The sloping control console of a benchtop machine is one sheet, bent only across its width, so its ends are open. This part closes the right end and is joined to the console for good before painting. x runs to the right from the machine's middle, y rearward from the crease between the console's level top and its slope, z up from the bench.

- Console, 1.5 mm sheet: outer face level at z 190, from y 0 down to y −90.6, z 45 at 32° from upright, then a straight lip to z 23.
- The side deck behind starts at y 28. Its outer side is at x 357 and its top edge has a 23 × 23 mm bevel; both must run on without a step.
- The base has an M4 thread behind the side, at y −30, z 35.
- The console needs one M4 earth stud near its end, on bare metal, reachable from inside.
- Dry indoor use; hands rest on it.

Since it must continue the deck's side and bevel, it is the same kind of sheet: 1.5 mm DC01, laser cut, with a single 45° bend between the upright side and the bevel. It is welded into the console, and the whole is powder coated together, so the joint is sealed and has one colour.

The front edge follows the inside of the console's slope, 1.5 mm behind its outer face. The sheet therefore lies behind the console's edge, which gives the weld a corner to run in. Where the bend meets that slanting edge, a relief is cut so that the bend's bulging end stays clear of the console. It leaves an opening about 4 mm long and up to 2.2 mm wide, which the weld must fill to seal the joint. The lower front corner is rounded to 3 mm, to fit the console's bend.

The rear edge stops 0.3 mm before the deck. A 5 mm hole takes the M4 screw into the base, and a 4 mm hole at y −5, z 85 takes a pressed earth stud, masked from the paint.

CAD program (FreeCAD, mm):

```python
"""Right cheek."""

import math
import FreeCAD as App
import Part
from FreeCAD import Vector

RIGHT = Vector(1, 0, 0)
BACK = Vector(0, 1, 0)
BASE_HALF = 357
DECK_Z = 190
BEVEL = 23
SKIN = 1.5
SEAM = 0.3
SLOPE, CREASE_Z, SKIRT_Z, SEAM_Y = 32, 45, 23, 28
LIP_Y = -(DECK_Z - CREASE_Z) * math.tan(math.radians(SLOPE))
PANEL = App.Placement(Vector(0, 0, DECK_Z), App.Rotation(RIGHT, 90 - SLOPE))  # the console's slope; its y runs uphill
CHEEK_SCREW = [(-30, 35)]
CHEEK_EARTH = [(-5, 85)]


def holes(shape, places, d, depth):
    """Drills the cheek's outside at the places, given as y, z."""
    drills = [Part.makeCylinder(d / 2, depth, Vector(BASE_HALF - depth, y, z), RIGHT) for y, z in places]
    return shape.cut(drills)


def folded(y, t):
    """The section of the bent sheet at y: the bend's inside radius is t."""
    bend = Vector(BASE_HALF - 2 * t, y, DECK_Z - BEVEL - 2 * t * math.tan(math.radians(22.5)))

    def on_bend(radius, angle):
        a = math.radians(angle)
        return bend + Vector(radius * math.cos(a), 0, radius * math.sin(a))

    outer = [on_bend(2 * t, a) for a in (0, 22.5, 45)]
    inner = [on_bend(t, a) for a in (45, 22.5, 0)]
    foot = Vector(BASE_HALF, y, SKIRT_Z)
    foot_inside = Vector(BASE_HALF - t, y, SKIRT_Z)
    top = Vector(BASE_HALF - BEVEL, y, DECK_Z)
    top_inside = top - Vector(t / math.sqrt(2), 0, t / math.sqrt(2))
    edges = [
        Part.LineSegment(foot, outer[0]).toShape(),
        Part.Arc(*outer).toShape(),
        Part.LineSegment(outer[2], top).toShape(),
        Part.LineSegment(top, top_inside).toShape(),
        Part.LineSegment(top_inside, inner[0]).toShape(),
        Part.Arc(*inner).toShape(),
        Part.LineSegment(inner[2], foot_inside).toShape(),
        Part.LineSegment(foot_inside, foot).toShape(),
    ]
    return Part.Face(Part.Wire(edges))


def plain_cheek():
    """Closes the console's end, and is welded behind its edge."""
    lean, inside = math.tan(math.radians(SLOPE)), SKIN / math.cos(math.radians(SLOPE))
    flange, run = BEVEL * math.sqrt(2), lean / math.sqrt(2)
    front = LIP_Y + SKIN
    cheek = folded(front, SKIN).extrude(BACK * (SEAM_Y - SEAM - front))

    above = Part.makeBox(1000, 600, 300, Vector(-500, -300, -SKIN))
    cheek = cheek.cut(above.transformed(PANEL.toMatrix()))
    crease = [e for e in cheek.Edges
              if abs(e.CenterOfMass.y - front) < 0.001 and e.CenterOfMass.z > CREASE_Z - 1]
    cheek = cheek.makeFillet(2 * SKIN, crease)

    # the bevel's edge, square to the sheet, and the bend's relief
    low = 0.1 - run * (flange - 2)
    corners = [(-1, run + 0.1), (flange - 2, low), (flange + 2, low), (flange + 2, -30), (-1, -30)]
    points = [Vector(x, y, -4) for x, y in corners]
    relief = Part.Face(Part.makePolygon(points + points[:1])).extrude(Vector(0, 0, 8))
    bevel = App.Placement(Vector(BASE_HALF - BEVEL, inside, DECK_Z), App.Rotation(BACK, 45))
    relief = relief.transformed(bevel.toMatrix())
    relief = relief.common(Part.makeBox(100, 100, 50, Vector(300, -60, DECK_Z - BEVEL - 2)))
    cheek = cheek.cut(relief)

    return holes(cheek, CHEEK_SCREW, 5, SKIN)


cheek = plain_cheek()
cheek = holes(cheek, CHEEK_EARTH, 4, SKIN)  # for the earth stud

result = cheek.removeSplitter()
Part.show(result)
```
